A padded waist belt for a walking aid needs an outer panel that carries the buckle's pull, up to 200 N, round the wearer's back. Heights count from the belt's lower edge and distances from the buckle's middle, along a reference path 930 mm round that lies 4 mm outside the panel. Two 50 mm webbings are stitched to it from 100 to 175 mm on each side, at heights of 3 to 53 mm. A folded edge binding covers the belt's lowest 7 mm, and another 7 mm binding will run along the panel's own top. The padding behind is 69 mm high up to 128 mm from the buckle and 91 mm high from 235 mm on; some of it should show above the panel. Side flaps grip the surface by hook tape. The belt is worn over clothes and washed, and 5,000 are made a year.

The panel is a tension band, so I choose low-stretch nylon cloth, 0.5 mm thick, with a loop surface for the flaps' hook tape. A laser cuts it and seals the edge in the same pass, so it doesn't fray before the bindings are sewn on.

It begins where the webbing's stitching begins, 100 mm from the buckle on each side, and runs round the back in one piece about 709 mm long, so no seam interrupts the pull. The lower edge lies at 1 mm, under the lower binding and behind the whole webbing. If it ended where the binding does, at 7 mm, the webbings' lowest 4 mm would miss the panel, for they reach down to 3 mm; a seam 3 mm inside their edge would run 1 mm below it, and the binding wouldn't catch the panel's edge either. At 1 mm that seam has 5 mm of panel below it, and the binding laps the panel by 6 mm. I ask the binding's designer to set its front 0.5 mm further out along the panel, so that it lies over the cloth, and to have that front sewn on before the webbings, whose lowest 4 mm ride over it. The upper edge is at 61 mm in front and 83 mm behind, 8 mm below the padding all along, and rises over the same stretch.

The narrowest height is 60 mm. At 200 N that gives 200 / (60 × 0.5) = 6.7 MPa, little for nylon; the stitching will be the weaker place.

The part in build123d (millimetres):

```python
"""Belt face, bent as it is worn. The belt's lower edge is at z = 21."""

import functools
import math
from itertools import accumulate
from build123d import *

LEFT, RIGHT = SIDES = (1, -1)  # the wearer's; +x is the left, -y the front
BASE = (Align.CENTER, Align.CENTER, Align.MIN)
TOP = (Align.CENTER, Align.CENTER, Align.MAX)
DRAFT = 0.6
HIP_X, HIP_Z = 167, 450.6  # the hip axis in the pod's seam
TOE = 24  # the pods are turned in toward the front
LEAN = 37  # the necks lean back
ARM_SET = 20  # the arm ahead of the hanging thigh
TILT_RANGE = (-30, 30)
HIP_SWING = {LEFT: -10, RIGHT: 6}
SIDE_SWING = {LEFT: 1, RIGHT: 7}
ROD_DEPTH = {LEFT: 10, RIGHT: 49}  # the rod's end below the top of the collar
SWIVEL = {LEFT: 77, RIGHT: 102}
CUFF_TILT = {LEFT: 16, RIGHT: -6}
PLATE_T, PLATE_STAND = 2, 18
PLATE_FLAT = (-19, 31)
FRONT_ROLL, REAR_ROLL = (70, 29), (50, 50)  # radius, angle
FRONT_HOOK, REAR_HOOK = -107, 92
PLATE_UPPER = [(-106, 61), (-91, 59), (-72, 50), (-53, 40), (-37, 35), (-20, 37), (-2, 47), (14, 62), (27, 79), (44, 91), (68, 90), (90, 83)]
PLATE_TIP = 12
HOOK_W = 24
HOOK_T = 0.8
HOOK_DROP = 43
FRONT_R, LOIN_ROLL, BACK_R = 108, (80, 38), 260
BELT_TURN = 28  # it is worn with the buckle this far to the right
CLOTH_T = 0.5
WEB_T = 1
NAP = 0.15
FLAP_DEPTH = HOOK_T + CLOTH_T
TAIL_DEPTH = FLAP_DEPTH + CLOTH_T
WEB_DEPTH = TAIL_DEPTH + WEB_T + NAP
FACE_DEPTH = WEB_DEPTH + WEB_T
BELT_LOW, PAD_TOP, FACE_TOP, BELT_RISE = 21, (90, 112), (82, 104), (128, 235)
FACE_START = 100
FACE_LOW = BELT_LOW + 1  # under the lower binding, and behind the whole webbing
BINDING_W = 7
CAM_BASE = 14
CAM_RISE = 4
CAM_SPAN = 50
CAM_START = 30
CAM_EASE = 20
ROLLER_D = 13
DETENT_X = 93.6
ROLLER_X = CAM_BASE + ROLLER_D / 2
ARM_T = 3
ARM_FOOT = (3, -69)
FOOT_ANGLE = 43
BLOCK_PITCH, BLOCK_H, BLOCK_T, BLOCK_EDGE, ROD_HEIGHT = 17, 14, 19, 0.4, 12.3
BLOCK_BORE, BORE_END = 11, -11  # H7
BUSH_AT = -10
BUSH_L = 23
KEY_HOLE = 4.1
KEY_AT = BUSH_AT + BUSH_L / 2
ROD_FLOAT = 0.2  # each way: the head of the rod's end screw lies between the bush and the bore's floor
ROD_D = 6.5
ROD_RUNS, ROD_BENDS, ROD_PLANES = (64, 140, 153), (50, 59), (63, 80)  # corner to corner; angles; turn of each bend's plane
GLAND_T = 1.5
PISTON_PLAY = 0.15
PISTON_EDGE = 0.3
SLEEVE_D = 12
SLEEVE_END = 126
SLEEVE_NOSE = (10.4, 3)
SLEEVE_TOP = 7
GUIDE_END, GUIDE_L, SLIDE_PLAY = 58, 6, 0.25  # the rod runs in the collar and in the sleeve's waist, whose lower end stops the piston
FOOT_CORE, FOOT_BORE, FOOT_MOUTH = 7.4, 8.8, 9.3  # the piston's way, as moulded and as drilled
ROD_SHALLOWEST = 5
TAIL_TRAVEL = GUIDE_END - ROD_SHALLOWEST - GLAND_T
CUFF_PIN, CUFF_DEPTH, PIN_BACK = (3, 18), 108, 7.8  # the pin passes behind the sleeve
PIN_PRESS = 0.05
LUG_R, LUG_T, LUG_PLAY = 3, 2.4, 0.3
BRIDGE_H = 10


def sin(a):
    return math.sin(math.radians(a))


def cos(a):
    return math.cos(math.radians(a))


def tan(a):
    return math.tan(math.radians(a))


def polar(r, a):
    return Vector(r * cos(a), r * sin(a))


class Course:
    """The middle line of a bent strip in plan: a start, a heading and legs of (length, turn to the left)."""

    def __init__(self, start, heading, legs):
        self.start, self.heading, self.legs = Vector(start), heading, legs
        self.marks = [0, *accumulate(length for length, _ in legs)]
        self.length = self.marks[-1]

    @classmethod
    def round_wheels(cls, wheels, first, last):
        """A band round wheels (centre, radius; negative for clockwise), from one heading to another."""
        legs, heading = [], first
        for (centre, r), following in zip(wheels, [*wheels[1:], None]):
            leaving = last
            if following:
                span, step = following[0] - centre, following[1] - r
                leaving = math.degrees(math.atan2(span.Y, span.X) - math.asin(step / span.length))
            turn = (leaving - heading) % math.copysign(360, r)
            legs.append((math.radians(turn) * r, turn))
            if following:
                legs.append((math.sqrt(span.length**2 - step**2), 0))
            heading = leaving
        return cls(wheels[0][0] + polar(wheels[0][1], first - 90), first, legs)

    def at(self, s, right=0):
        """Point and heading at s, set off to the right."""
        point, heading = self.start, self.heading
        for k, (length, turn) in enumerate(self.legs):
            run = s - self.marks[k] if s <= self.marks[k + 1] or k == len(self.legs) - 1 else length
            bent = turn * run / length
            point += polar(2 * length / math.radians(turn) * sin(bent / 2) if turn else run, heading + bent / 2)
            heading += bent
            if s <= self.marks[k + 1]:
                break
        return point + polar(right, heading - 90), heading

    def part(self, s0, s1, right=0):
        """The stretch from s0 to s1, set off to the right."""
        ends, legs = [min(s0, 0), *self.marks[1:-1], max(s1, self.length)], []
        for (length, turn), a, b in zip(self.legs, ends, ends[1:]):
            if (run := min(b, s1) - max(a, s0)) > 1e-6:
                legs.append((run + math.radians(turn * run / length) * right, turn * run / length))
        return Course(*self.at(s0, right), legs)

    def stepped(self, s0, s1, right):
        """The same course, but set off to the right from s1 on; two arcs and a short straight lead over from s0."""
        (a, first), (b, last), r = self.at(s0), self.at(s1, right), math.copysign(s1 - s0, -right)
        over = Course.round_wheels([(a + polar(r, first + 90), r), (b - polar(r, last + 90), -r)], first, last)
        return Course(self.start, self.heading, self.part(0, s0).legs + over.legs + self.part(s1, self.length, right).legs)

    def mirrored(self):
        return Course((-self.start.X, self.start.Y), 180 - self.heading, [(length, -turn) for length, turn in self.legs])

    def face(self, s, height, right=0):
        """The plane that lies on the strip there: x along it, y up, z to its right."""
        point, heading = self.at(s, right)
        return Plane(point + Vector(0, 0, height), x_dir=polar(1, heading), z_dir=polar(1, heading - 90))


def bent_strip(course, t, blank):
    """The flat blank (x along the course, y up) laid on the course, t thick, with its edges square to the sheet."""
    box, stock = blank.bounding_box(), course.part(-1, course.length + 1)
    plain = box.size.X * box.size.Y - blank.area < 0.01
    stock, extra = (course, 0) if plain else (stock, 1)
    with BuildPart() as strip:
        with BuildSketch(Plane.XY.offset(box.min.Y - extra)):
            with BuildLine():
                for right in (-t / 2, t / 2):
                    for (_, turn), a, b in zip(stock.legs, stock.marks, stock.marks[1:]):
                        p, q, r = (stock.at(s, right)[0] for s in (a, (a + b) / 2, b))
                        ThreePointArc(p, q, r) if turn else Line(p, r)
                for s in (0, stock.length):
                    Line(stock.at(s, -t / 2)[0], stock.at(s, t / 2)[0])
            make_face()
        extrude(amount=box.size.Y + 2 * extra, dir=(0, 0, 1))
    if plain:
        return strip.part
    knife = []
    for edge in blank.face().outer_wire().edges():
        count = max(8, round(edge.length / (1.5 if course.length < 200 else 4)))
        flat = [edge @ (k / count) for k in range(count + 1)]
        rails = [Edge.make_spline([course.face(p.X, p.Y, right).origin for p in flat], parameters=list(range(count + 1))) for right in (-t / 2 - 0.2, t / 2 + 0.2)]
        knife.append(Face.make_surface_from_curves(*rails))
    return min(strip.part.solid().split(Shell(knife), keep=Keep.ALL), key=lambda s: s.bounding_box().size.Z)


HIP = Plane((HIP_X, 0, HIP_Z), x_dir=(sin(TOE), cos(TOE), 0), z_dir=(cos(TOE), -sin(TOE), 0)).location
WAIST = Pos(0, 0, HIP_Z)
UP_NECK = Rot(0, 90, 0) * Rot(0, 0, 90)  # z up the neck, x along the pod's y


def sided(place, side, flat=False):
    """A place on the left, or its mirror image: there y is turned round, or z for a flat piece."""
    if side == LEFT:
        return place
    plane, image = Plane(place), lambda v: Vector(-v.X, v.Y, v.Z)
    return Plane(image(plane.origin), x_dir=image(plane.x_dir), z_dir=image(plane.z_dir) * (-1 if flat else 1)).location


def lift(swing):
    """The follower's lift at a hip angle: none ahead of CAM_START, a parabola over the stride, and a second one that levels out behind it."""
    back = max(CAM_START - swing, 0)
    past = min(max(back - CAM_SPAN, 0), CAM_EASE)
    return CAM_RISE * ((min(back, CAM_SPAN) / CAM_SPAN) ** 2 + past * (2 - past / CAM_EASE) / CAM_SPAN)


def rod_path():
    """Start, corners and end of the left rod, and the way that its first bend goes."""
    plane = ROD_PLANES[0]
    points, heading, toward = [Vector(BUSH_AT - ROD_FLOAT, 0, 0)], Vector(1, 0, 0), Vector(0, cos(plane), -sin(plane))
    first = toward
    for run, angle in zip(ROD_RUNS, (*ROD_BENDS, 0)):
        points.append(points[-1] + heading * run)
        heading, toward = heading * cos(angle) + toward * sin(angle), toward * cos(angle) - heading * sin(angle)
        toward = toward.rotate(Axis((0, 0, 0), heading), ROD_PLANES[1])
    return points, first


def rod_end():
    """At the rod's lower end: z up its last run, y on the outside of its last bend."""
    _, a, b, end = rod_path()[0]
    return Plane(end, x_dir=(b - a).cross(b - end), z_dir=b - end).location


class Unit:
    """Where the links of one hip unit stand."""

    def __init__(self, side):
        arm = HIP * Rot(0, 0, -ARM_SET - HIP_SWING[side])
        block = arm * Pos(*ARM_FOOT, ARM_T / 2) * Rot(0, 0, -90 - FOOT_ANGLE) * Pos(BLOCK_PITCH / 2, 0, 0)
        rod = block * Pos(0, 0, ROD_HEIGHT) * Rot(SIDE_SWING[side], 0, 0)
        sleeve = rod * rod_end() * Pos(0, 0, ROD_DEPTH[side]) * Rot(0, 0, SWIVEL[side])
        self.side, self.lift = side, lift(HIP_SWING[side])
        self.hip, self.arm = sided(HIP, side, flat=True), sided(arm, side, flat=True)
        self.pod = sided(HIP * Rot(0, 0, 90 - LEAN), side)
        self.block, self.rod, self.rod_end = sided(block, side), sided(rod, side), sided(rod * rod_end(), side)
        self.tail = self.rod_end * Pos(0, 0, -GLAND_T - TAIL_TRAVEL)
        self.sleeve = sided(sleeve * Rot(0, 0, 90), side) * Rot(0, 0, -90)
        self.cuff = self.sleeve * Pos(0, -PIN_BACK, -CUFF_DEPTH) * Rot(CUFF_TILT[side], 0, 0)
        self.roller = self.pod * Pos(ROLLER_X + self.lift, 0, 0)
        self.hooks = [sided(WAIST * plate_course().face(s - PLATE_START, top - HOOK_DROP, -PLATE_T / 2).location * Rot(0, 0, 90), side) * Rot(0, 0, -90)
                      for s, top in zip((FRONT_HOOK, REAR_HOOK), PAD_TOP)]

    def neck(self, x):
        return self.pod * Pos(x, 0, 0) * UP_NECK

    def detent(self, r):
        return self.pod * Pos(DETENT_X, r, 0) * Rot(-90, 0, 0)


PLATE_START, PLATE_END = PLATE_UPPER[0][0] - PLATE_TIP, PLATE_UPPER[-1][0] + PLATE_TIP


@functools.cache
def waist_wheels():
    """Centre and radius of each arc of the plates' inner face, from the front round the left to the back."""
    def hip_wheel(s, r):
        p = (HIP * Pos(s, 0, -PLATE_STAND - PLATE_T / 2 - r)).position
        return Vector(p.X, p.Y), r - PLATE_T / 2

    def on_middle(wheel, heading, r):
        return Vector(0, (wheel[0] + polar(wheel[1] - r, heading - 90)).Y - (wheel[0] + polar(wheel[1] - r, heading - 90)).X * tan(heading)), r

    groin, flank = hip_wheel(PLATE_FLAT[0], FRONT_ROLL[0]), hip_wheel(PLATE_FLAT[1], REAR_ROLL[0])
    rear = 90 - TOE + REAR_ROLL[1]
    loin = flank[0] + polar(flank[1] - LOIN_ROLL[0], rear - 90) + polar(HOOK_W + 10, rear), LOIN_ROLL[0]
    return [on_middle(groin, 90 - TOE - FRONT_ROLL[1], FRONT_R), groin, flank, loin, on_middle(loin, rear + LOIN_ROLL[1], BACK_R)]


@functools.cache
def waist():
    """Once round the waist, from the middle of the front by the left."""
    left = waist_wheels()
    return Course.round_wheels(left + [(Vector(-c.X, c.Y), r) for c, r in left[-2::-1]], 0, 360)


@functools.cache
def plate_course():
    middle = waist().part(0, waist().length / 2, PLATE_T / 2)
    axis = middle.marks[3] - PLATE_FLAT[0]
    return middle.part(axis + PLATE_START, axis + PLATE_END)


def belt_course(start, depth, t, end=None):
    """From q = start round the back to the same place on the other side, or to q = end."""
    return waist().part(start - BELT_TURN, (end or waist().length - start) - BELT_TURN, -depth - t / 2)


def belt_top(q, tops):
    """A layer's upper edge: low in front and high behind."""
    u = min(max((min(q, waist().length - q) - BELT_RISE[0]) / (BELT_RISE[1] - BELT_RISE[0]), 0), 1)
    return tops[0] + (tops[1] - tops[0]) * u * u * (3 - 2 * u)


def belt_layer(start, depth, t, tops, low=None, corner=0):
    """A layer's course, thickness and flat blank; without low, only a binding along its upper edge."""
    course, whole = belt_course(start, depth, t), waist().length
    rise = [BELT_RISE[0] + (BELT_RISE[1] - BELT_RISE[0]) * k / 8 for k in range(9)]
    with BuildSketch() as blank:
        with BuildLine():
            for drop in (0,) if low else (0, BINDING_W):
                left, right = ([(belt_course(start, depth, t, q).length, belt_top(q, tops) - drop) for q in row] for row in (rise, [whole - q for q in rise[::-1]]))
                for row in (left, right):
                    Spline(*row, tangents=((1, 0), (1, 0)))
                for a, b in (((0, tops[0] - drop), left[0]), (left[-1], right[0]), (right[-1], (course.length, tops[0] - drop))):
                    Line(a, b)
            for x in (0, course.length):
                Line((x, tops[0]), (x, low or tops[0] - BINDING_W))
            if low:
                Line((0, low), (course.length, low))
        make_face()
        if corner:
            fillet([blank.vertices().sort_by_distance((x, tops[0], 0))[0] for x in (0, course.length)], corner)
    return course, t, blank.sketch


def belt_face():
    return belt_layer(FACE_START, FACE_DEPTH, CLOTH_T, FACE_TOP, FACE_LOW)


def turned(*outline):
    """A half section of (radius, z), revolved about z."""
    with BuildPart() as part:
        with BuildSketch(Plane.XZ):
            Polygon(*outline, align=None)
        revolve(axis=Axis.Z)
    return part.part


def make_hinge_block():
    """It stands on the arm's outer face, with x along the rod."""
    mouth = (BLOCK_PITCH + BLOCK_H) / 2
    with BuildPart() as block:
        with BuildSketch():
            SlotCenterToCenter(BLOCK_PITCH, BLOCK_H)
        extrude(amount=BLOCK_T)
        chamfer(block.faces().sort_by(Axis.Z)[-1].edges(), BLOCK_EDGE)
        with Locations(Plane((mouth, 0, ROD_HEIGHT), z_dir=(1, 0, 0))):
            Hole(BLOCK_BORE / 2, mouth - BORE_END)
            with Locations((0, 0, BORE_END - mouth)):
                Cone(0, BLOCK_BORE / 2, BLOCK_BORE / 2 / tan(59), align=TOP, mode=Mode.SUBTRACT)
        with GridLocations(BLOCK_PITCH, 0, 2, 1):  # M3
            Cylinder(1.5, ROD_HEIGHT, align=BASE, mode=Mode.SUBTRACT)
        with Locations((KEY_AT, 0, 0)):
            Cylinder(KEY_HOLE / 2, ROD_HEIGHT, align=BASE, mode=Mode.SUBTRACT)
    return block.part


FOOT_DRILL = SLEEVE_END - GUIDE_END - (PISTON_PLAY / 2 + PISTON_EDGE) / tan(59)
LUG_FLANK = TILT_RANGE[1] + math.degrees(math.asin(LUG_R / math.hypot(LUG_R + LUG_PLAY, BRIDGE_H / 2)) - math.atan2(LUG_R + LUG_PLAY, BRIDGE_H / 2))


def sleeve_cores():
    """The bore as moulded, above and below the end of its waist."""
    waist_r, foot_r, waist_top, step = (ROD_D + SLIDE_PLAY) / 2, FOOT_CORE / 2, GUIDE_END - GUIDE_L, GUIDE_END + 1
    top_r, end_r = waist_r + (waist_top - SLEEVE_TOP) * tan(0.5), foot_r + (SLEEVE_END - step) * tan(0.5)
    return (turned((0, -SLEEVE_TOP), (top_r, -SLEEVE_TOP), (waist_r, -waist_top), (waist_r, -step), (0, -step)),
            turned((0, -step), (foot_r, -step), (end_r, -SLEEVE_END), (0, -SLEEVE_END)))


def sleeve_skin():
    """The tube, with two lugs behind its foot that run up into it as ribs."""
    r, root, high, apex = SLEEVE_D / 2, SLEEVE_NOSE[0] / 2, SLEEVE_NOSE[1], PIN_BACK + LUG_R / cos(LUG_FLANK)
    with BuildPart() as lugs:
        with BuildSketch(Plane.YZ.shift_origin((0, 0, -CUFF_DEPTH))) as flank:
            Polygon((0, apex / tan(LUG_FLANK)), (-apex, 0), (BRIDGE_H * tan(LUG_FLANK) - apex, -BRIDGE_H), (0, CUFF_DEPTH - SLEEVE_END + 0.5), align=None)
            fillet(flank.vertices().sort_by(Axis.X)[0], LUG_R)
        extrude(amount=r, both=True)
        with BuildSketch(Plane.XZ.shift_origin((0, 0, -CUFF_DEPTH))):
            with GridLocations(SLEEVE_D - 0.2 - LUG_T, 0, 2, 1):
                Rectangle(LUG_T, SLEEVE_END)
        extrude(amount=2 * PIN_BACK, taper=DRAFT, mode=Mode.INTERSECT)
    with BuildPart() as skin:
        add(turned((0, -SLEEVE_TOP), (root, -SLEEVE_TOP), (root, 0.5 - SLEEVE_TOP - high), (r, -0.3 - SLEEVE_TOP - high), (r, 0.2 - SLEEVE_END), (r - 0.2, -SLEEVE_END), (0, -SLEEVE_END)))
        add(lugs.part)
    return skin.part


def make_sleeve():
    with BuildPart() as sleeve:
        add(sleeve_skin())
        add(sleeve_cores(), mode=Mode.SUBTRACT)
        bore, mouth = FOOT_BORE / 2, FOOT_MOUTH / 2
        add(Pos(0, 0, -SLEEVE_END) * turned((0, 0), (mouth, 0), (bore, mouth - bore), (bore, FOOT_DRILL), (0, FOOT_DRILL + bore / tan(59))), mode=Mode.SUBTRACT)
        with Locations((0, -PIN_BACK, -CUFF_DEPTH)):
            Cylinder((CUFF_PIN[0] - PIN_PRESS) / 2, 2 * SLEEVE_D, rotation=(0, 90, 0), mode=Mode.SUBTRACT)
    return sleeve.part


units = left, right = Unit(LEFT), Unit(RIGHT)
block = make_hinge_block()
sleeve = make_sleeve()

result = bent_strip(*belt_face())
```
